Close the free end of an overhead boom on a food workstation: a stainless square tube, 45 x 45 mm with 2 mm walls and its long corners rounded to 4 mm, whose end hangs over a belt at about 1.55 m, where people may knock their heads on it. It carries no load but such knocks, must hold no water or food, and has to end up flush with the tube on all four sides; 240 are needed each year.

A blunt end at head height needs large radii, and a hollow cap with large radii needs a press tool or more seams. At 240 a year I use a solid block: sawn from 304 flat bar, then milled round. It weighs about 0.25 kg, which the boom hardly notices.

The block is 45 x 45 mm, to match the tube, and 18 mm long. Its two upright edges have a 15 mm radius, which leaves a flat nose 15 mm wide. The level edges round its top and bottom have a 4 mm radius, like the tube's corners; only the edges at the weld stay square. Square level edges would stand 1.7 mm proud of the tube's rounded corners at the joint, a ledge for food and a sharp edge at head height. A head that comes up from below still meets a smaller radius than one that comes from the side, but none sharper than along the tube itself. Behind each 15 mm radius 3 mm of straight side remains, so the weld can be ground flush without cutting into the curve.

Being the same steel as the tube, it is brushed and passivated with it. With no cavity of its own, a closed seam and no ledge at the joint, it leaves water nowhere to stay.

The part in OpenSCAD (millimetres):

```openscad
// Boom tip.

$fn = 96;

BOOM = 45;
BOOM_TIP = 18;
TIP_EDGE = 4;  // radius of the level edges, like the tube's corners
CORNER = 15;  // radius of the upright corners
eps = 1;

thickness = BOOM;

// An upright corner with its level edges rounded.
module corner_post() {
    rotate_extrude()
        hull() {
            square([CORNER - TIP_EDGE, thickness]);
            for (z = [TIP_EDGE, thickness - TIP_EDGE])
                translate([CORNER - TIP_EDGE, z])
                    circle(TIP_EDGE);
        }
}

module boom_tip() {
    difference() {
        hull()
            for (x = [-1, 1], y = [CORNER - BOOM_TIP, CORNER])
                translate([x * (BOOM / 2 - CORNER), y, 0])
                    corner_post();

        // flat face at the weld, its edges left sharp
        translate([-BOOM / 2 - eps, 0, -eps])
            cube([BOOM + 2 * eps, 2 * CORNER + eps, thickness + 2 * eps]);
    }
}

boom_tip();
```
